- Fills the play between a patient lift's mast and the steel cheeks that hold its foot, one on each side.
- The mast is 40 mm wide; the cheeks stand 41 mm apart, so that a coated mast can be lowered in.
- Two M12 bolts cross the joint, 35 and 205 mm above the mast's foot.
- The cheeks narrow to 40 mm at their rounded tops, 230 mm up. Weld beads run round their feet.
- The joint carries a tipping moment of about 1.2 kN m.
- It goes in after the mast, from behind, and is wetted when the lift is cleaned.
- 80 a year.

Without shims the bolts would have to bend the cheeks inward before they gripped, and the mast could rock. Half the play goes on each side, so the mast stays central.

A pair of 0.5 mm would fill the 1 mm between bare faces, but won't go in once mast and cheeks are painted: four coats of about 0.07 mm take nearly 0.3 mm of it and leave 0.36 mm a side. The mast's tube may also be half a millimetre over or under its width, which makes that 0.11 to 0.61 mm. So the shim is a set from 0.1 to 0.6 mm in steps of 0.1, all cut to one outline; the thickest equal pair that slides in is fitted. Less than 0.1 mm a side is then left for the bolts to close. The program draws the 0.3 mm shim, which suits a painted mast of true width.

It is one strip, 36 mm wide and 213 long, not a washer at each bolt. The mast then bears along the cheeks' length as well as at the bolts. It starts 17 mm above the foot, clear of the welds, and is 2 mm narrower on each side than the cheeks' tops; 8 mm corners keep it from snagging on the way in.

Two 13 mm holes clear the bolts. The strip is laser-cut from stainless sheet, because it sits bare in a joint that traps water.

CAD program (OpenSCAD, mm):

```openscad
// Mast shim, drawn flat: y runs up the mast from its foot, z through the thickness.

$fn = 96;

clear_12 = 13;
mast_shim_w = 36;  // shims to suit take up the room that the mast has between its cheeks
mast_shim_t = 0.3;  // for a painted mast of true width; the set runs from 0.1 to 0.6 in steps of 0.1, all to this outline
mast_bolts = [35, 205];
corner_r = 8;
eps = 0.01;

// A block between these limits, its corners rounded as seen along Z.
module slab(x, y, z, radius) {
    translate([x[0], y[0], z[0]])
        linear_extrude(z[1] - z[0])
            offset(r = radius) offset(delta = -radius)
                square([x[1] - x[0], y[1] - y[0]]);
}

difference() {
    slab([-mast_shim_w / 2, mast_shim_w / 2], [mast_bolts[0] - 18, mast_bolts[1] + 25], [0, mast_shim_t], corner_r);
    for (y = mast_bolts)
        translate([0, y, -eps])
            cylinder(d = clear_12, h = mast_shim_t + 2 * eps);
}
```
